This plate is the backbone of a small quadcopter and carries motors, circuit boards and posts; 5,000 are needed a year. From the midpoint between the motors (x left, y aft, mm), the motors stand on top at (±46.4, -33.7) and (±41.8, 33.7), each on four M2 screws on a 9 mm circle, set 45 degrees off a line that runs away from the middle, 30 degrees off the x axis. M2 screws hold posts at (±10.5, -47) and (0, 40), and boards use M2 squares of 16 and 20 mm centred on (0, -2). Under each motor lies a guard's 1.5 mm hub, whose ribbed spigot, 4.6 mm across, presses into the plate; the 6 mm motor screws start below the hub and must enter the motor by 1.5 to 2 mm. Guard spokes rise 60 degrees either side of the inward line. Each motor lifts with 2 N, and bare solder joints may touch the plate.

Solder joints may touch the plate, so it must insulate: I take phenolic laminate. The screws set its thickness, since 6 - 1.5 - 3 leaves 1.5 mm in the motor.

Each motor gets a 14.4 mm pad on an arm 5 mm wide, which leaves between the guard's spokes. The longest arm is about 37 mm from motor to root, so thrust gives 2 x 37 / (5 x 3² / 6) = 10 MPa, well under the laminate's strength. Fillets of 4 to 8.5 mm blend the arms into pads and body. A pad bore of 4.5 mm crushes the spigot's ribs by 0.1 mm.

Between the board holes the body narrows to 21 mm, and it widens round the 20 mm pattern to keep about 1 mm outside each hole. Openings in the body take out mass.

The plate is drilled and routed from sheet in one set-up. Every inner corner has at least 1 mm radius, for a 2 mm cutter.

The model, in CadQuery:

```python
"""Bottom plate."""

from math import cos, radians, sin, sqrt, tan
import cadquery as cq

WHEELBASE = 111
FRONT_MOTOR_X, REAR_MOTOR_X = 46.4, 41.8  # the front pair stands wider
MOTOR_Y = sqrt(WHEELBASE**2 - (FRONT_MOTOR_X + REAR_MOTOR_X) ** 2) / 2
FRONT_MOTOR, REAR_MOTOR = (FRONT_MOTOR_X, -MOTOR_Y), (REAR_MOTOR_X, MOTOR_Y)
NOSE_POST_X, NOSE_POST_Y, TAIL_POST_Y = 10.5, -47, 40
POSTS = [(-NOSE_POST_X, NOSE_POST_Y), (NOSE_POST_X, NOSE_POST_Y), (0, TAIL_POST_Y)]
BODY_Y = -2  # middle of the board bay
M2_CLEAR = 2.2


def beside(centre, angle, along, across=0):
    """The point that lies so far along a heading from a centre, and so far to its left."""
    c, s = cos(radians(angle)), sin(radians(angle))
    return centre[0] + along * c - across * s, centre[1] + along * s + across * c


def arm_edge(motor, angle, side, x):
    """The point at x on an arm's rear (side 1) or front (side -1) edge."""
    return x, motor[1] + (x - motor[0]) * tan(radians(angle)) + side * ARM_W / 2 / cos(radians(angle))


BOTTOM_T, EDGE_CHAMFER = 3, 0.3
ARM_W, FRONT_ARM_ANGLE, REAR_ARM_ANGLE, NECK_R = 5, -25, 32, 4
EAR_R, EAR_CORNER_R = 2.3, 2.2  # round each post
EAR_IN, EAR_OUT, EAR_TIP = NOSE_POST_X - EAR_R, NOSE_POST_X + EAR_R, NOSE_POST_Y - EAR_R
NOSE_HALF, BAY_HALF, TAIL_HALF = 7.5, 10.5, 2.9
BOTTOM_OUTLINE = [  # the +x half from nose to tail: x, y, corner radius
    (EAR_IN, -39.4, 7), (EAR_IN, EAR_TIP, EAR_CORNER_R), (EAR_OUT, EAR_TIP, EAR_CORNER_R), (EAR_OUT, -43.2, 8), (NOSE_HALF, -35.6, 9),
    (*arm_edge(FRONT_MOTOR, FRONT_ARM_ANGLE, -1, NOSE_HALF), 8.5),
    (*beside(FRONT_MOTOR, FRONT_ARM_ANGLE, 0, -ARM_W / 2), 0), (*beside(FRONT_MOTOR, FRONT_ARM_ANGLE, 0, ARM_W / 2), 0),
    (*arm_edge(FRONT_MOTOR, FRONT_ARM_ANGLE, 1, 12.9), 4), (12.2, -11, 3), (BAY_HALF, -9, 3),
    (BAY_HALF, 5, 3), (12.4, 7, 3), (*arm_edge(REAR_MOTOR, REAR_ARM_ANGLE, -1, 13.2), 4),
    (*beside(REAR_MOTOR, REAR_ARM_ANGLE, 0, -ARM_W / 2), 0), (*beside(REAR_MOTOR, REAR_ARM_ANGLE, 0, ARM_W / 2), 0),
    (*arm_edge(REAR_MOTOR, REAR_ARM_ANGLE, 1, TAIL_HALF), 6.3), (EAR_R, TAIL_POST_Y + EAR_R, EAR_CORNER_R),
]
STACK_PATTERNS = (16, 20)  # the standard 16 x 16 and 20 x 20 M2 flight controller mounts
BAY_HOLE_D = 10
NOSE_HOLE_D, NOSE_HOLE_Y = 6.5, -32.7
OVAL_AT, OVAL_L, OVAL_W, OVAL_ANGLE = (4.6, -19.7), 7.7, 5.8, 72
LEAF = [(-2.4, 2.3, 1.1), (1.7, 1.6, 3), (2.7, -2.2, 1.2), (-1.7, -2, 2.2)]  # a small lightening hole: x, y, corner radius
BOTTOM_LEAF_AT = (4.5, 12.2)
PAD_D, PAD_ANGLE, PAD_BORE, MOTOR_PCD = 14.4, 30, 4.5, 9
SCALLOP_R, SCALLOP_AT = 3.6, 8.3
PADS = [  # centre, heading
    (FRONT_MOTOR, -PAD_ANGLE), ((-FRONT_MOTOR_X, -MOTOR_Y), 180 + PAD_ANGLE),
    (REAR_MOTOR, PAD_ANGLE), ((-REAR_MOTOR_X, MOTOR_Y), 180 - PAD_ANGLE),
]
MOTOR_HOLES = [beside(centre, heading + turn, MOTOR_PCD / 2) for centre, heading in PADS for turn in range(45, 360, 90)]


def both_sides(half):
    """The corners of the +x half, followed by their mirror images."""
    return half + [(-x, y, r) for x, y, r in reversed(half)]


def rounded_polygon(corners):
    """A sketch through corners (x, y, radius)."""
    points = [(x, y) for x, y, _ in corners]
    shape = cq.Sketch().polygon(points + points[:1])
    for x, y, r in corners:
        if r:
            shape = shape.vertices(cq.NearestToPointSelector((x, y, 0))).fillet(r).reset()
    return shape


def leaf_pair(at):
    """Two small lightening holes, one the mirror image of the other."""
    right = [(at[0] + x, at[1] + y, r) for x, y, r in LEAF]
    return [rounded_polygon(right), rounded_polygon([(-x, y, r) for x, y, r in reversed(right)])]


body, leaves = rounded_polygon(both_sides(BOTTOM_OUTLINE)), leaf_pair(BOTTOM_LEAF_AT)
centres = [centre for centre, _ in PADS]
arms = (FRONT_MOTOR, FRONT_ARM_ANGLE), (REAR_MOTOR, REAR_ARM_ANGLE)
necks = [beside(motor, angle, -sqrt(PAD_D**2 - ARM_W**2) / 2, side * ARM_W / 2) for motor, angle in arms for side in (1, -1)]
necks += [(-x, y) for x, y in necks]
scallops = [beside(centre, heading + turn, SCALLOP_AT) for centre, heading in PADS for turn in (-90, 0, 90)]

outline = body.push(centres).circle(PAD_D / 2).reset().clean()
for neck in necks:
    outline = outline.vertices(cq.NearestToPointSelector((*neck, 0))).fillet(NECK_R).reset()
outline = outline.push(scallops).circle(SCALLOP_R, mode="s").reset().clean()

plate = (
    cq.Workplane("XY")
    .placeSketch(outline)
    .extrude(BOTTOM_T)
    .faces(">Z")
    .edges()
    .chamfer(EDGE_CHAMFER)
)

# lightening holes
plate = (
    plate.pushPoints([(0, BODY_Y)])
    .circle(BAY_HOLE_D / 2)
    .cutBlind(BOTTOM_T)
    .pushPoints([(0, NOSE_HOLE_Y)])
    .circle(NOSE_HOLE_D / 2)
    .cutBlind(BOTTOM_T)
)
for side in (1, -1):
    plate = (
        plate.pushPoints([(side * OVAL_AT[0], OVAL_AT[1])])
        .slot2D(OVAL_L, OVAL_W, side * OVAL_ANGLE)
        .cutBlind(BOTTOM_T)
    )
for leaf in leaves:
    plate = plate.cut(cq.Workplane("XY").placeSketch(leaf).extrude(BOTTOM_T))

plate = (
    plate.pushPoints(centres)
    .circle(PAD_BORE / 2)
    .cutBlind(BOTTOM_T)
    .pushPoints(MOTOR_HOLES + POSTS)
    .circle(M2_CLEAR / 2)
    .cutBlind(BOTTOM_T)
    .center(0, BODY_Y)
)
for pitch in STACK_PATTERNS:
    plate = plate.rarray(pitch, pitch, 2, 2).circle(M2_CLEAR / 2).cutBlind(BOTTOM_T)

result = plate
```
